- Purpose: closes the back of a robot's elbow, where the wrist's cables plug in.
- Datum: centre of four M4 threads in the housing's flat rear face, 140 mm apart across and 88 mm in height.
- The face is 140 mm wide. It runs from 63 mm below the datum to 76 mm above, and its upper corners are bevelled by 22 mm.
- The opening in it is 124 mm wide, from 54 mm below to 68 mm above.
- The threads stand on the face's side edges, each in a round boss of 13 mm that ends flush with the face.
- Plugs and cable loops stand out up to 65 mm from the face, and must not be pinched.
- A rubber sheet lies in the joint; IP54 against dust and oil mist.
- Taken off whenever the wrist is unplugged or a belt is changed.
- Rides on the arm, so keep it light.
- Yearly need: 300.

The cable loops set the depth. The dome is 84 mm deep with a 4 mm wall, so 80 mm are free inside and the loops keep 15 mm in hand.

A bowl of this depth at 300 a year suits a sand casting in A356. The sides lean by 3° so that the pattern draws easily, and the outer edge is rounded by 30 mm. Only the rim is faced and the holes drilled.

The rim is a 6 mm plate that follows the housing's outline, bevels included. The screws stand exactly on the edge of that outline, so each gets a round boss of 13 mm that juts half outside it. The dome is 130 mm wide at its foot and its corners are rounded by 38 mm, which leaves the upper M4 heads 2.5 mm beside it, and the lower ones more.

CAD program (FreeCAD, mm):

```python
"""Rear cover. Z is up and the dome points to -X; the brief's datum lies at (-20, 10, 178)."""

import math
import FreeCAD as App
import Part
from FreeCAD import Vector

CLEARANCE = 4.5
DRAFT = 1.5
SLOPE = math.tan(math.radians(DRAFT))

HOUSE_MIDDLE, HOUSE_HALF, HOUSE_TOP, HOUSE_BEVEL = 10, 70, 254, 22
HOUSE_BACK = -20
HOUSE_SILL = 116
HOOD_WALL = 4
COVER_FLANGE = 6
REAR_COVER_DEPTH = 84
REAR_BOLTS = [Vector(HOUSE_BACK, HOUSE_MIDDLE + a * HOUSE_HALF, 178 + b * 44) for a, b in ((1, 1), (-1, 1), (-1, -1), (1, -1))]


def outline(x, points):
    """A closed outline across X through (y, z) or (y, z, corner radius)."""
    corners = []
    for i, point in enumerate(points):
        corner = Vector(x, point[0], point[1])
        if len(point) == 2:
            corners.append((corner, None, corner))
            continue
        radius = point[2]
        before, after = points[i - 1], points[(i + 1) % len(points)]
        back = (Vector(x, before[0], before[1]) - corner).normalize()
        ahead = (Vector(x, after[0], after[1]) - corner).normalize()
        half = back.getAngle(ahead) / 2
        reach = radius / math.tan(half)
        middle = corner + (back + ahead).normalize() * (radius / math.sin(half) - radius)
        corners.append((corner + back * reach, middle, corner + ahead * reach))

    edges = []
    for i, (start, middle, end) in enumerate(corners):
        edges.append(Part.LineSegment(corners[i - 1][2], start).toShape())
        if middle is not None:
            edges.append(Part.Arc(start, middle, end).toShape())
    return Part.Wire(edges)


def boss(place, d, height):
    """A drafted boss that rises from place toward -X and ends at diameter d."""
    cone = Part.makeCone(d / 2 + 2 * SLOPE * height, d / 2, height, place, Vector(-1, 0, 0))
    # The seam goes to +Y, away from the flange's edge
    return cone.rotated(place, Vector(1, 0, 0), 90)


def house_section(x, bottom, inset=0, corner=6):
    """The outline of the housing's rear face, with bevelled upper corners; its top and bottom slope slightly both ways from Y = 0."""
    half, top, bevel = HOUSE_HALF - inset, HOUSE_TOP - inset, HOUSE_BEVEL - 0.6 * inset

    def side(way):
        return [
            (HOUSE_MIDDLE + way * half, bottom + 2, corner),
            (HOUSE_MIDDLE + way * half, top - bevel, corner),
            (HOUSE_MIDDLE + way * (half - bevel), top - 1, corner),
        ]

    return outline(x, [(0, bottom), *side(1), (0, top + 0.4), *side(-1)[::-1]])


def dome(wall=0):
    depth = REAR_COVER_DEPTH - wall
    end = HOUSE_BACK - depth

    def section(x, inset):
        y = HOUSE_HALF - 5 - inset
        z = (HOUSE_TOP - HOUSE_SILL - 4) / 2 - inset
        middle = (HOUSE_SILL + HOUSE_TOP) / 2
        return outline(x, [(HOUSE_MIDDLE + a * y, middle + b * z, 38 - inset) for a, b in ((1, 1), (-1, 1), (-1, -1), (1, -1))])

    taper = depth * math.tan(math.radians(3))
    shape = Part.makeLoft([section(HOUSE_BACK, wall), section(end, wall + taper)], True, True)
    rim = [e for e in shape.Edges if e.CenterOfMass.x < end + 0.01]
    return shape.makeFillet(30 - wall, rim)


def rear_cover_skin():
    flange = Part.makeLoft([
        house_section(HOUSE_BACK, HOUSE_SILL - 1),
        house_section(HOUSE_BACK - COVER_FLANGE, HOUSE_SILL - 0.7, 0.3),
    ], True, True)
    bosses = [boss(place, 13, COVER_FLANGE) for place in REAR_BOLTS]
    return flange.multiFuse([*bosses, dome()]).removeSplitter()


piece = rear_cover_skin().cut(dome(HOOD_WALL))
for place in REAR_BOLTS:
    piece = piece.cut(Part.makeCylinder(CLEARANCE / 2, COVER_FLANGE, place, Vector(-1, 0, 0)))

result = piece.removeSplitter()
Part.show(result)
```
